Two posts hold up the front of a small aircraft's roof. Each stands on a 2 mm plate and carries a flat metal rail 4 mm wide, centred on the post, whose underside is 21 mm above that plate; an M2 screw enters 4 mm from below and another 3 mm from above, and a plastic cover's slit sleeve, bored 0.1 mm under the post's size, grips its side. In a crash upside down one post may take 73 N, and 1,600 are needed a year.

The job is a column with a thread at each end. I turn it from 6061-T6 bar, 21 mm long, tap both ends M2 and anodise it.

At 3.5 mm across, the post lies wholly under the 4 mm rail. The weakest section is the ring round the thread at either end, where the chamfer leaves 3.1 mm across: π/4 × (3.1² - 2²) = 4.4 mm², so 73 N gives 16.6 MPa, far below this alloy's yield of about 275 MPa.

The threads are 5 mm deep, more than either screw enters, so neither screw bottoms before it clamps. The core drill goes 1.5 mm further to give the tap its run-out, and 8 mm in the middle stays solid. A round, plain side lets the cover's sleeve spring on at any angle. The ends have 0.2 mm chamfers, which also lead the sleeve on.

The model, in build123d:

```python
"""Front standoff."""

from build123d import *

BAY_H = 23
M2 = 2
M2_CORE = 1.6
POST_D, POST_THREAD = 3.5, 5
RAIL_T = 2
LOW = (Align.CENTER, Align.CENTER, Align.MIN)
HIGH = (Align.CENTER, Align.CENTER, Align.MAX)
length = BAY_H - RAIL_T

with BuildPart() as post:
    Cylinder(POST_D / 2, length, align=LOW)
    chamfer(post.edges().filter_by(GeomType.CIRCLE), 0.2)
    Cylinder(M2 / 2, POST_THREAD, align=LOW, mode=Mode.SUBTRACT)
    with Locations((0, 0, length)):
        Cylinder(M2 / 2, POST_THREAD, align=HIGH, mode=Mode.SUBTRACT)
    for z, way in ((0, LOW), (length, HIGH)):
        with Locations((0, 0, z)):
            Cylinder(M2_CORE / 2, POST_THREAD + 1.5, align=way, mode=Mode.SUBTRACT)

result = post.part
```
